Loose cables curl behind a fast belt drive in a robot's elbow, and this piece keeps the two apart. Positions are in mm from the driven shaft's axis, seen from behind. Three spacers with M4 screws end in one plane at (±34, -45) and (12, 35). In front of that plane turn a 52 pulley flange on the axis and a 35 washer at (0, -52), whose screw head comes within 2.8. A cable tube 22.2 across, turning with the forearm, sticks through the plane on the axis and ends 5.5 behind it. The cables pass forward at (36, 26) in a split rubber bush that needs a 19 hole. The only load is the cables' light push. The space is dry, and 600 are needed a year.

The job is a flat screen, so I cut it by laser from 1.9 mm 5052 sheet, with no bends. On three screws it is stiff enough for a light push from cables, and it leaves the tube's end 3.6 mm proud, so that the cables bend round the tube's broken edge and not round the sheet's.

The outline reaches 33 mm round the shaft's axis, 7 mm past the pulley's flange, and runs down to 78 mm below it, 8.5 mm past the washer.

The window for the turning tube is 25.2 mm, which gives 1.5 mm of air all round. The hole for the cable bush is 19.05 mm, with a 4.5 mm rim round it. Three 4.5 mm holes take the screws, each in its own rounded corner. Tumbling takes the burr off edges that cables may touch.

CAD program (CadQuery, mm):

```python
"""Belt guard."""

import math
import cadquery as cq


def polar(radius, angle, centre=(0, 0)):
    return centre[0] + radius * math.cos(math.radians(angle)), centre[1] + radius * math.sin(math.radians(angle))


CLEARANCE = {3: 3.4, 4: 4.5, 5: 5.5, 6: 6.6, 8: 9, 10: 11, 12: 13.5}
BUSH = 19.05
J4_CABLES_AT = (36, 26)
BELT_GUARD = [(12, -64, 14), (34, -45, 7), (*J4_CABLES_AT, 14), (12, 35, 7), (0, 0, 33), (-34, -45, 7), (-12, -64, 14)]
GUARD_BOLTS = [(34, -45), (12, 35), (-34, -45)]
GUARD_THICK = 1.9
J4_TUBE = 22.225


def wrap(outline):
    """The wire round an outline's circles."""
    pairs = list(zip(outline, outline[1:] + outline[:1]))
    normals = [math.degrees(math.atan2(b[1] - a[1], b[0] - a[0]) - math.acos((a[2] - b[2]) / math.dist(a[:2], b[:2]))) for a, b in pairs]
    wire = cq.Workplane("XY")
    for i, (a, before, after) in enumerate(zip(outline, normals[-1:] + normals, normals)):
        turn = (after - before) % 360
        start, middle, end = (polar(a[2], before + turn * k / 2, a) for k in range(3))
        wire = wire.lineTo(*start) if i else wire.moveTo(*start)
        wire = wire.threePointArc(middle, end)
    return wire.close()


result = (
    wrap(BELT_GUARD)
    .extrude(GUARD_THICK)
    .faces(">Z")
    .workplane(origin=(0, 0, 0))
    .pushPoints([(0, 0)])
    .hole(J4_TUBE + 3)
    .pushPoints([J4_CABLES_AT])
    .hole(BUSH)
    .pushPoints(GUARD_BOLTS)
    .hole(CLEARANCE[4])
)
```
